The controls of a battery transfer cart, about 15 kg together with their 10 mm plate of 1370 x 200 mm, need a dustproof housing that opens to the rear, so that fuses can be reached under any load. Terminals stand 85 mm above the plate, and leads need room to cross above them. Count from the housing's middle, 292 mm above the floor: four rubber mounts with M8 screws hold its front wall at 670 to each side and 70 up and down. The rear skirt leaves 1460 mm open, a rail lies 144 above the middle, and the cart's rear face is 235 behind the mounts. Ten leads up to 14 mm and eight thinner ones enter through the front wall within 180 mm of the middle, and one comes from above. The plate lies against the front wall, its middle on the housing's. A notch in it, 205 to each side and from 26 above the middle up, leaves the lead entries free, and its own M5 threads are at 220 to each side and 92 up and down. Build rate: 60 a year.

One folded sheet of 2 mm DC01, welded tight at the corners and powder coated, makes a dustproof box without tooling.

- Size: 1400 x 230 mm takes the plate with a little room to lay it in.
- Depth: 180 mm. Wall, plate and terminals fill the first 97; the rest is for leads crossing in front of them.
- Lips: 24 mm, turned out all round. They carry the gasket, stiffen the opening, and hold M5 clinch nuts in sixteen 6.4 mm holes. Over the lips the box is 1448 x 278, so it slides in through the 1460 opening and passes 5 mm under the rail.
- Lead entries: ten 25.5 mm and eight 20.5 mm holes in two staggered rows, and one 20.5 mm hole in the roof. They suit split glands, so leads with their lugs and plugs on pass the bare holes.

Four 9 mm holes take the mounts, and four of 5.5 the plate's own screws.

The model, in build123d:

```python
"""Cabinet, lying on its front wall: the origin is the middle of that wall's outer face, z points to the cart's rear, y up, and x to the right as seen from behind."""

from build123d import *

BASE = (Align.CENTER, Align.CENTER, Align.MIN)
TOP = (Align.CENTER, Align.CENTER, Align.MAX)
CLEARANCE = {3: 3.4, 4: 4.5, 5: 5.5, 6: 6.6, 8: 9, 10: 11, 12: 13.5, 16: 17.5, 20: 22}  # ISO 273


def grid_of(xs, ys):
    return [(x, y) for x in xs for y in ys]


def both(size):
    return (-size, size)


CABINET = (1400, 230, 180)
CABINET_T = 2
CABINET_LIP = 24
MOUNT_X = 670
MOUNT_UP = 70
MOUNT_BOLTS = grid_of(both(MOUNT_X), both(MOUNT_UP))
CHASSIS_BOLTS = grid_of(both(220), both(92))
LID = (CABINET[0] + 2 * CABINET_LIP, CABINET[1] + 2 * CABINET_LIP, CABINET_T)
LID_BOLTS, CLINCH_HOLE = grid_of(range(-660, 661, 220), both(LID[1] / 2 - 9)) + grid_of(both(LID[0] / 2 - 9), (0,)), 6.4
GLANDS, GLAND_PLAY = {"Power gland": (25, 15, 30), "Gland": (20, 12.4, 24)}, 0.5  # thread, bore, flats; they are split, so lugs and plugs pass the bare hole
GLAND_PITCH = 40  # two staggered rows in the front wall; each lead runs straight on from its gland
GLAND_ROWS = {"Power gland": (50, ("plus", "charge +", "left steering", "left M1", "left M2", "charge -", "right steering", "right M1", "minus", "right M2")),
              "Gland": (88, ("left encoder", "right encoder", "left brake", "right brake", "front stop", "panel", "side stop", "aerial"))}
INLETS = {name: (GLAND_PITCH * (k - len(GLAND_ROWS["Power gland"][1]) / 2 + 0.5 + 1.5 * row), up) for row, (up, names) in enumerate(GLAND_ROWS.values()) for k, name in enumerate(names)}
ROOF_GLAND = (275, 100)  # for the rear stop button


def outline(points, plane=Plane.XY):
    """A closed outline; a third number rounds that corner."""
    with BuildSketch(plane) as sketch:
        with BuildLine():
            Polyline([p[:2] for p in points], close=True)
        make_face()
        for x, y, radius in (p for p in points if len(p) == 3):
            fillet(sketch.vertices().sort_by_distance((x, y, 0))[0], radius)
    return sketch.sketch


def bent_section(line, thickness, radius, plane=Plane.XY):
    """The section of a bent plate that lies to the left of line, with one inside radius at every bend."""
    points = [Vector(*p) for p in line]
    ways = [(b - a).normalized() for a, b in zip(points, points[1:])]
    near, far = [], []
    for point, a, b in zip(points, ways[:1] + ways, ways + ways[-1:]):
        other = point + Vector(-a.Y - b.Y, a.X + b.X) * (thickness / (1 + a.dot(b)))
        turn = a.cross(b).Z
        radii = [(), ()] if abs(turn) < 1e-9 else [(radius + thickness,), (radius,)][:: 1 if turn > 0 else -1]
        near.append((point.X, point.Y, *radii[0]))
        far.append((other.X, other.Y, *radii[1]))
    return outline(near + far[::-1], plane)


def drill(points, diameter, z=0, depth=None, way=1):
    """Holes along z at the points: through, or from z to a depth."""
    with Locations(*[(x, y, z) for x, y in points]):
        Cylinder(diameter / 2, depth or 2000, align=(Align.CENTER, Align.CENTER, Align.CENTER) if depth is None else BASE if way > 0 else TOP, mode=Mode.SUBTRACT)


CORNER_GAP = 0.3  # between the walls of a folded box


def lip_ear(x, run, lip, t):
    """Where lips meet, each runs on to a mitre: (out, along) from the end of its bend."""
    return [(x + t, run - t - CORNER_GAP), (x + t, run + t - CORNER_GAP), (x + lip, run + lip - CORNER_GAP)]


def folded_box(size, t, lips):
    """A box folded from one sheet, bend radius t. lips: the flanges turned out at the top of the walls across x and across y."""
    # The corner seams, reliefs and mitres are welded shut and dressed; the beads are left off
    with BuildPart() as part:
        Box(size[0] - 4 * t, size[1] - 4 * t, t, align=BASE)
        for quarter in range(4):
            x, run, lip, z = size[quarter % 2] / 2, size[1 - quarter % 2] / 2, lips[quarter % 2], size[2] - t
            plane = Plane.XZ.rotated((0, 0, 90 * quarter))
            with BuildSketch(plane):  # the bend; it stops short of the corner, as a relief
                with Locations((x - 2 * t, 2 * t)):
                    Circle(2 * t)
                    Circle(t, mode=Mode.SUBTRACT)
                    Rectangle(2 * t, 2 * t, align=(Align.MIN, Align.MAX), mode=Mode.INTERSECT)
            extrude(amount=run - 2 * t, both=True)
            wall = [(x, 2 * t), (x, z), (x + lip, z)] if lip else [(x, 2 * t), (x, size[2])]
            extrude(bent_section(wall, t, t, plane), run - t - CORNER_GAP, both=True)
            if all(lips):
                ear = lip_ear(x, run, lip, t)[1:]
                extrude(outline([(out, -along) for out, along in ear] + ear[::-1], Plane.XY.rotated((0, 0, 90 * quarter)).offset(z)), t, dir=(0, 0, 1))
    return part.part


CABINET_GLANDS = {kind: [Plane((*INLETS[name], 0), x_dir=(1, 0, 0), z_dir=(0, 0, -1)) for name in names] for kind, (_, names) in GLAND_ROWS.items()}
CABINET_GLANDS["Gland"].append(Plane((ROOF_GLAND[0], CABINET[1] / 2, ROOF_GLAND[1]), x_dir=(0, 0, 1), z_dir=(0, 1, 0)))


def gland_holes(places):
    for name, planes in places.items():
        with Locations(*planes):
            Cylinder((GLANDS[name][0] + GLAND_PLAY) / 2, CABINET_T, align=TOP, mode=Mode.SUBTRACT)


with BuildPart() as part:
    add(folded_box(CABINET, CABINET_T, (CABINET_LIP, CABINET_LIP)))
    drill(MOUNT_BOLTS, CLEARANCE[8])
    drill(CHASSIS_BOLTS, CLEARANCE[5])
    drill(LID_BOLTS, CLINCH_HOLE)
    gland_holes(CABINET_GLANDS)

result = part.part
```
